Design the piece that locks an upright channel to a cabinet's side beam. It slides on the channel's flat outer face, held by two M8 screws (pitch 1.25 mm) 52 mm apart that come through slots from the other side. Heights are from the edge of the beam's lower lip: the screws travel from 20.5 to 43.5 mm, the channel's hook starts at 5.9 mm, and a toothed strip hangs down to 52 mm.

The strip lies on the channel's face. Its gaps are at 6.35 mm pitch, 4 mm deep, 4 mm wide at the mouth and 2 mm at the bottom. Strip and lip together are 3.3 to 3.7 mm thick, with 20 mm free behind the channel. When lowered, the piece must pass under the strip with the channel lifted 6 mm.

It resists 500 N along the beam and 134 N pulling the channel off, without play, in dry rooms. It also earths the channel to the painted beam; the channel's own paint leaves a band bare where it lies on the beam, and the screws' serrated flanges cut through it beside the slots. Yearly need: 12,000.

One piece has to mesh with the strip and also pull the channel against it. I make it a lever. The heel bears on the channel 14 mm below the screws, and two fingers reach behind the lip, touching 18.5 mm above them. Each finger gets 14/32.5 = 0.43 of its screw's pull.

The fingers stand 3.0 mm off the channel, so even a 3.3 mm lip is gripped. One turn of slack opens that to 4.25 mm, and sloped tips lead the fingers in. A point on each finger bites through the beam's paint, and from there the earth runs through the plate, nuts and screws to the channel.

The plate is 2.5 mm S355 in a cold-forming grade, because the sides are bent at 2 mm inside radius. Eleven tapered teeth fill the strip's gaps. A single tooth loaded at its tip holds 500 N at 500 × 4/(2.5 × 4²/6) = 300 MPa.

At 12,000 a year a progressive die pays. The 10.5 mm holes take self-clinching M8 nuts, pressed in after zinc plating. They clinch only in softer sheet, so the plate is ordered at 150 HB at most.

The model, in CadQuery:

```python
"""Toothed clamp. Origin between the screws, on the face that slides on the channel; +Y is up, +Z points away from the channel.
A lever: its heel bears on the channel, and the screws draw its fingers onto the back of the beam's lip.
That presses the channel's bare band on the beam, with about 700 N a finger once the plate has seated."""

import cadquery as cq

TOOTH_PITCH = 6.35  # of the toothed strip on the cabinet's beams
CLAMP_T, CLAMP_R = 2.5, 2
CLAMP_W, CLAMP_H = 79.5, 12
CLAMP_HEEL, SIDE_HEEL = 14, 11  # where the plate and its sides end
TEETH, TOOTH_ROOT, TOOTH_TIP, TOOTH_ROOT_W, TOOTH_TIP_W = 11, 11, 15, 4, 2
FINGER_TIP = 23.5
BEAM_LIP, BITE = 3.5, 0.5  # the beam's lip with its toothed strip, and how much closer the fingers reach
FINGER_GAP = BEAM_LIP - BITE
LEAD_L, LEAD_H = 5, 3  # slope under each finger's tip
CLINCH_HOLE = 10.5
SCREW_X = 26


def trough(width, bottom, r):
    """Block as long as the clamp's sides, from bottom up to their top, with its lower long edges rounded."""
    return (
        cq.Workplane(origin=(0, -SIDE_HEEL, bottom))
        .box(width, SIDE_HEEL + TOOTH_ROOT, CLAMP_H - bottom, centered=(True, False, False))
        .edges("|Y and <Z")
        .fillet(r)
    )


side, mid, zone = (CLAMP_W - CLAMP_T) / 2, CLAMP_T / 2, CLAMP_T + CLAMP_R
clamp = trough(CLAMP_W, 0, zone).cut(trough(CLAMP_W - 2 * CLAMP_T, CLAMP_T, CLAMP_R))

# Heel and teeth
heel = cq.Workplane(origin=(0, -CLAMP_HEEL, 0)).box(
    CLAMP_W - 2 * zone, CLAMP_HEEL, CLAMP_T, centered=(True, False, False)
)
tooth = (
    cq.Workplane()
    .polyline([(-TOOTH_ROOT_W / 2, TOOTH_ROOT), (TOOTH_ROOT_W / 2, TOOTH_ROOT),
               (TOOTH_TIP_W / 2, TOOTH_TIP), (-TOOTH_TIP_W / 2, TOOTH_TIP)])
    .close()
    .extrude(CLAMP_T)
)
teeth = cq.Workplane().rarray(TOOTH_PITCH, 1, TEETH, 1).eachpoint(lambda loc: tooth.val().moved(loc))
clamp = clamp.union(heel).union(teeth)

# Fingers, each with a point that bites through the beam's paint
finger = (
    cq.Workplane("YZ", origin=(side, 0, 0))
    .polyline([(TOOTH_ROOT, zone), (TOOTH_TIP, zone), (FINGER_TIP - LEAD_L, FINGER_GAP),
               (FINGER_TIP, FINGER_GAP + LEAD_H), (FINGER_TIP, CLAMP_H), (TOOTH_ROOT, CLAMP_H)])
    .close()
    .extrude(mid, both=True)
)
clamp = clamp.union(finger).union(finger.mirror("YZ"))
clamp = clamp.edges("|X and >Z").fillet(CLAMP_R)

screw_holes = cq.Workplane().rarray(2 * SCREW_X, 1, 2, 1).circle(CLINCH_HOLE / 2).extrude(CLAMP_T)
result = clamp.cut(screw_holes)
```
